Rear closure of a robot's shoulder motor. It carries the rear bearing and everything behind it. Zero is the rear end of the motor housing; distances count backward.

- Housing: outside Ø176, bore Ø156, four M4 threads on Ø166.
- Winding head: reaches 1 mm back, between Ø119 and Ø146, and needs 2.5 mm of air.
- Ball bearing, 35 mm outside and 10 wide, from 1 mm forward to 9 mm back. It must slide, under a 1 mm wave spring behind it.
- Brake on the rear face at 12 mm: Ø100, 20 N m, with a Ø35 centring bore and three M4 on Ø91.
- Cap: three M3 on Ø142.
- Earth screw M4 at radius 55.5; opening for the winding's leads at radius 62.
- Angles, anticlockwise seen from the front: housing's threads from 45°, brake's and cap's screws from 30°, leads at 90°, earth screw at 130°.
- 300 a year. Grows warm with the motor.

The shield has to put bearing and brake on the stator's centre line. I turn it from 6061 bar, the housing's metal, so both grow alike when warm and the fit between them stays.

A 2.5 mm spigot enters the housing's bore, in which the stator sits. The bearing seat is bored 0.015 mm a side over size, so the outer ring slides, and a lip behind it holds the wave spring. A second spigot, 2 mm high, stands on the rear face and centres the brake.

The disc is 12 mm thick. A ring-shaped recess round the bearing's boss gives the winding head its 2.5 mm of air and leaves an 8.5 mm web, enough for the M4 and M3 threads. Braking asks little of it: 20 N m over three screws at 45.5 mm is 147 N each. The four fixing screws are sunk 4 mm, so their heads end flush with the rear face.

The model, in build123d:

```python
"""Shoulder end shield. z = 0 is the motor's mounting face: the rear end of the housing, the brief's zero, lies at z = -59, and backward is -z."""

import math
from types import SimpleNamespace as Sizes
from build123d import *

def ring(radius, count, start=0.0):
    return at_angles(radius, [start + 360 * k / count for k in range(count)])


def at_angles(radius, angles):
    return [(radius * math.cos(math.radians(a)), radius * math.sin(math.radians(a))) for a in angles]


def flipped(plane):
    return Plane(plane.origin, plane.x_dir, -plane.z_dir)


def level(z):
    return Plane.XY.offset(z)


CLEARANCE = {3: 3.4, 4: 4.5, 5: 5.5, 6: 6.6, 8: 9, 10: 11, 16: 17.5}
COUNTERBORE = {3: 6.5, 4: 8, 5: 10, 6: 11, 8: 15, 10: 18}
BEARINGS = {"6002": (15, 32, 9), "6003": (17, 35, 10), "6004": (20, 42, 12), "6005": (25, 47, 12), "3203": (17, 40, 17.5), "6808": (40, 52, 7), "6814": (70, 90, 10), "6916": (80, 110, 16)}
LEAD = -0.5
SLIP = 0.03  # a side, off a spigot
FIT = 0.012  # a side, off a pilot that centres a shaft: turned to g5, in a bore finished to H6
LARGE = Sizes(stator_r=66, rotor_r=47, stator=(-14, -54), head=6, barrel_r=76, flange_r=91, screw=8, screw_r=84, pilot_r=32, front="6005", rear="6003", seal=(25, 40, 6), seat_r=20, end_r=11, key=6,
              end=-59, shield=-71, brake_r=50, brake=22, hub_r=8, code_r=7, encoder_r=24, cap_r=64, rim_r=76, lead_r=56, earth=(55.5, 130), core=2.7)
HOLLOW = Sizes(stator_r=46, rotor_r=33, stator=(-177, -196), head=5, barrel_r=56, rear="6808", seat_r=21.5, end=-202, shield=-212, brake_r=44, brake=17, hub_r=19.5, code_r=18.5, encoder_r=34, earth=(50, 255))
WIDE = Sizes(**{**vars(LARGE), "stator_r": 78, "rotor_r": 57, "barrel_r": 88, "flange_r": 103, "screw_r": 96, "lead_r": 62})
LEAD_BEARING = 90
LEAD_HOLE = 7
WINDING_GAP, BACK_PILOT = 2.5, 2  # air round the heads of the winding; the spigots that centre brake and encoder


def segments(corners):
    """The closed outline through corners, as (start, end, middle of the arc or None)."""
    ends = []
    for before, corner, after in zip([corners[-1], *corners], corners, [*corners[1:], corners[0]]):
        p, size = Vector(*corner[:2]), corner[2] if len(corner) > 2 else 0
        u, v = (Vector(*before[:2]) - p).normalized(), (Vector(*after[:2]) - p).normalized()
        half = math.radians(u.get_angle(v)) / 2
        back = size / math.tan(half) if size > 0 else -size
        ends.append((p + u * back, p + v * back, p + (u + v).normalized() * (size / math.sin(half) - size) if size > 0 else None))
    runs = [run for (a, b, middle), (c, _, _) in zip(ends, [*ends[1:], ends[0]]) for run in ((a, b, middle), (b, c, None))]
    return [run for run in runs if (run[0] - run[1]).length > 1e-6]


def shape(corners):
    return Face(Wire([Edge.make_line(a, b) if middle is None else Edge.make_three_point_arc(a, middle, b) for a, b, middle in segments(corners)]))


def turn(profile, plane=Plane.XY, mode=Mode.ADD):
    """Revolves a half section of (radius, z) corners about the plane's z axis."""
    face = profile if isinstance(profile, Face) else shape(profile)
    revolve(Plane(plane.origin, plane.x_dir, -plane.y_dir) * face, Axis(plane.origin, plane.z_dir), mode=mode)


def sleeve(inner, outer, z0, z1, edge=0.0):
    return [(inner, z0, edge if inner else 0), (outer, z0, edge), (outer, z1, edge), (inner, z1, edge if inner else 0)]


def holes(plane, spots, *steps, point=False, above=0.0):
    """Holes of (diameter, depth) steps under the plane; point: the drill's cone stays."""
    corners, top = [(0, above)], above
    for d, depth in steps:
        corners, top = [*corners, (d / 2, top), (d / 2, -depth)], -depth
    corners.append((0, top - point * steps[-1][0] / 2 * math.tan(math.radians(20))))
    tool = Solid.revolve(Plane.XZ * shape(corners), 360, Axis.Z)
    add([plane.location * Pos(x, y) * tool for x, y in spots], mode=Mode.SUBTRACT)


def bearing_radii(number):
    bore, outside, width = BEARINGS[number]
    return bore / 2, outside / 2, width


def cleared(plane, spots, size, depth, sunk=0.0, above=0.0):
    holes(plane, spots, *([(COUNTERBORE[size], sunk)] if sunk else []), (CLEARANCE[size], depth), above=above)


def shield_screws(m):
    return ring(m.barrel_r - 5, 4, 45)


def brake_screws(m):
    return ring(m.brake_r - 4.5, 3, 30)


def cap_screws(m):
    return ring(m.rim_r - 5, 3, 30)


def lead_spot(m):
    return at_angles(m.lead_r, [LEAD_BEARING])[0]


def earth_spot(m):
    return at_angles(m.earth[0], m.earth[1:])[0]


def winding_room(m):
    """Radius and ends of the room round the winding's heads."""
    return m.stator_r - WINDING_GAP, m.stator[0] + m.head + WINDING_GAP, m.stator[1] - m.head - WINDING_GAP


SHIELD_LIP = 2
SHIELD_SPIGOT = 2.5


def shield_profile(m):
    pilot = bearing_radii(m.rear)[1]
    outer, back = pilot + SLIP / 2, m.shield - BACK_PILOT
    return [(outer, m.end + SHIELD_SPIGOT, LEAD), (m.stator_r - FIT, m.end + SHIELD_SPIGOT, LEAD), (m.stator_r - FIT, m.end), (m.barrel_r, m.end, LEAD), (m.barrel_r, m.shield, LEAD),
            (pilot - FIT, m.shield), (pilot - FIT, back, LEAD), (pilot - 2, back), (pilot - 2, m.shield + SHIELD_LIP), (outer, m.shield + SHIELD_LIP)]


m = WIDE

room_r, _, floor = winding_room(m)
with BuildPart() as shield:
    turn(shield_profile(m))
    back, thick = level(m.end + SHIELD_SPIGOT), m.end + SHIELD_SPIGOT - m.shield
    turn(sleeve(bearing_radii(m.rear)[1] + 4, room_r, floor, m.end + SHIELD_SPIGOT), mode=Mode.SUBTRACT)
    cleared(flipped(level(m.shield)), shield_screws(m), 4, thick, sunk=4)
    holes(back, [*brake_screws(m), earth_spot(m)], (4, thick))
    if m is not HOLLOW:
        holes(back, cap_screws(m), (3, thick))
        holes(back, [lead_spot(m)], (LEAD_HOLE, thick))

result = shield.part
```
